- Fixed half of a quadcopter arm's fold joint. Datum: pivot axis, x outward, z up.
- Body plates bear at z = 15.5 and -12.5 mm. Each has M2.5 screws at x = -36.75 and -17.25, y = ±9.75.
- The arm turns from 5° above level to 90° down on a 3.96 mm pin with a 4.02 mm press neck. Its lugs are 14.8 mm wide overall, and its shoulder passes 6.25 mm from the pivot.
- Spread, its feet need a stop at z = -9.8, about 9.7 mm behind the pivot, taking 210 N. Folded, it needs one at x = -9.
- A 3.95 mm lock bar crosses at z = 6.7 and travels from x = -23.1 to -8.3. It is home at x = -12 with the arm spread and at -8.3 with it folded, and has an 8.8 mm knob on each end, outside the cheeks. Its spring bush has an M5 × 0.5 thread and enters from behind.
- Three 2.5 mm motor leads pass through.
- Outdoors, grit; 6,000 a year.

The arm's accuracy comes from this piece, so pivot bore, stop and lock slot must be cut true to each other. I mill it from 6061-T6 and anodise it. A casting would need the same cuts afterwards.

It is a fork, 24 mm wide with a 15 mm gap, which leaves 4.5 mm cheeks and 0.1 mm beside each lug. The cheeks end 6 mm from the pivot, and their nose is rounded, so the arm's shoulder clears them by 0.25 mm.

A sill across the fork is both stops: its top for the spread arm, its front for the folded one. The top is held to 0.03 mm from the pivot, because an error there grows about twelve times at the motor.

The slots are 4.05 mm wide for the bar. Behind the sill the fork is open downwards, and a 12 mm hole in the back lets the leads out below the spring. Windows in the side walls save weight. A dimple on each cheek marks the lock's home place.

CAD program (CadQuery, mm):

```python
"""Hinge base."""

from math import cos, radians, tan
import cadquery as cq

M25 = 2.5
M25_CORE = 2.05
M5 = 5
HINGE_R = 55
HINGE_PITCH = 19.5
PIVOT_R, PIVOT_HOLE = 82, 4
DIHEDRAL = 5
BASE_W, FORK_W = 24, 15
BASE_BOTTOM, BASE_TOP, BASE_BACK, BASE_FRONT = -12.5, 15.5, -39.5, -11
BASE_BROW = [(-4, 12.2), (-5.5, 11.4), (-10.2, 11.4), (-13, BASE_TOP)]
CHEEK = 6  # from the pivot to the cheeks' front and underside
NOSE_ROUND, BROW_ROUND, CORNER_ROUND = 7, 2.7, 1.6
FORK_END, FORK_ROUND = -34.5, 6.2
SILL_TOP, SILL_BACK, SILL_W = -9.8, -13.5, 13.6  # the sill across the fork: the spread arm stops on its top, the folded one on its front
HOME_MARK, HOME_MARK_D = (-10.5, 3.6), 1.2  # a dimple that the knob covers only when the lock is home
CHEEK_HOLE, CHEEK_HOLE_R = 3, 7
LOCK_Z, LOCK_SLOT_W, LOCK_SLOT_X, LOCK_SLOT_L = 6.7, 4.05, -15.3, 19.5
SIDE_WINDOW_X, SIDE_WINDOW_Z, SIDE_WINDOW = -21.5, -2.5, (16, 9.5)
SIDE_POCKET_X, SIDE_POCKET_Z, SIDE_POCKET, SIDE_POCKET_DEEP = -34.5, 1.5, (7, 11.5), 4
LEAD_WAY, LEAD_WAY_Z = 12, -4  # for the motor leads
BASE_THREAD, BASE_DRILL = 6.2, 7.1
AXIS_RISE = 0.5
SLEEVE_D = 19
BASE_SCREW_X = HINGE_R - PIVOT_R
SILL_FRONT = AXIS_RISE - SLEEVE_D / 2


def side_plane():
    """The base's side at +y, looking through both walls."""
    return cq.Workplane("XZ", origin=(0, BASE_W / 2, 0))


def base_body(foot=BASE_FRONT):
    """The base from the side; the cheeks' front leans by the dihedral."""
    def front(z):
        return CHEEK / cos(radians(DIHEDRAL)) - z * tan(radians(DIHEDRAL)), z
    nose, brow, throat = front(-CHEEK), front(BASE_BROW[0][1]), (foot, -CHEEK)
    body = (
        side_plane()
        .polyline([(BASE_BACK, BASE_BOTTOM), (foot, BASE_BOTTOM), throat, nose, brow, *BASE_BROW, (BASE_BACK, BASE_TOP)])
        .close()
        .extrude(BASE_W)
    )
    for (x, z), radius in ((nose, NOSE_ROUND), (brow, BROW_ROUND), (throat, CORNER_ROUND), (BASE_BROW[1], CORNER_ROUND), (BASE_BROW[2], CORNER_ROUND)):
        body = body.edges("|Y").edges(cq.selectors.NearestToPointSelector((x, 0, z))).fillet(radius)
    return body


def base_openings():
    """The lock's slot and the window, through both walls."""
    slot = side_plane().center(LOCK_SLOT_X, LOCK_Z).slot2D(LOCK_SLOT_L, LOCK_SLOT_W).extrude(BASE_W)
    window = (
        cq.Workplane(origin=(SIDE_WINDOW_X, 0, SIDE_WINDOW_Z))
        .box(SIDE_WINDOW[0], BASE_W, SIDE_WINDOW[1])
        .edges("|Y").fillet(BROW_ROUND)
    )
    return slot, window


def base_pocket(side):
    return (
        cq.Workplane(origin=(SIDE_POCKET_X, side * BASE_W / 2, SIDE_POCKET_Z))
        .box(SIDE_POCKET[0], 2 * SIDE_POCKET_DEEP, SIDE_POCKET[1])
        .edges("|Y").fillet(BROW_ROUND)
    )


def base_well():
    """The fork is open right through behind the sill."""
    return (
        cq.Workplane(origin=((FORK_END + SILL_BACK) / 2, 0, BASE_BOTTOM))
        .box(SILL_BACK - FORK_END, FORK_W, -BASE_BOTTOM, centered=(True, True, False))
        .edges("|Z").fillet(FORK_ROUND)
    )


sill = cq.Workplane(origin=(BASE_FRONT, 0, BASE_BOTTOM)).box(
    SILL_FRONT - BASE_FRONT, SILL_W, SILL_TOP - BASE_BOTTOM, centered=(False, True, False)
)
fork = (
    cq.Workplane(origin=(0, 0, SILL_TOP))
    .box(-2 * FORK_END, FORK_W, BASE_TOP - SILL_TOP, centered=(True, True, False))
    .edges("|Z").fillet(FORK_ROUND)
)
base = base_body().union(sill).cut(fork).cut(base_well())
for opening in base_openings():
    base = base.cut(opening)
for side in (1, -1):
    base = base.cut(base_pocket(side))

base = base.cut(side_plane().circle(PIVOT_HOLE / 2).extrude(BASE_W))
base = base.cut(
    side_plane()
    .pushPoints([(0, CHEEK_HOLE_R), (-CHEEK_HOLE_R, 0)])
    .circle(CHEEK_HOLE / 2)
    .extrude(BASE_W)
)
for side in (1, -1):
    mark = cq.Solid.makeCone(
        HOME_MARK_D / 2, 0, HOME_MARK_D / 2,
        cq.Vector(HOME_MARK[0], side * BASE_W / 2, HOME_MARK[1]), cq.Vector(0, -side, 0),
    )
    base = base.cut(cq.Workplane(obj=mark))

for z, d in ((LOCK_Z, M5), (LEAD_WAY_Z, LEAD_WAY)):
    base = base.cut(
        cq.Workplane("YZ", origin=(BASE_BACK, 0, z))
        .circle(d / 2)
        .extrude(FORK_END + FORK_ROUND - BASE_BACK)
    )

for z, up in ((BASE_TOP, 1), (BASE_BOTTOM, -1)):
    face = cq.Workplane(cq.Plane(origin=(BASE_SCREW_X, 0, z), xDir=(1, 0, 0), normal=(0, 0, up)))
    base = (
        base.copyWorkplane(face)
        .pushPoints([(-HINGE_PITCH / 2, -HINGE_PITCH / 2), (-HINGE_PITCH / 2, HINGE_PITCH / 2)])
        .cboreHole(M25_CORE, M25, BASE_THREAD, BASE_DRILL)
    )
    base = (
        base.copyWorkplane(face)
        .pushPoints([(HINGE_PITCH / 2, -HINGE_PITCH / 2), (HINGE_PITCH / 2, HINGE_PITCH / 2)])
        .hole(M25, BASE_TOP - LOCK_Z)
    )

result = base
```
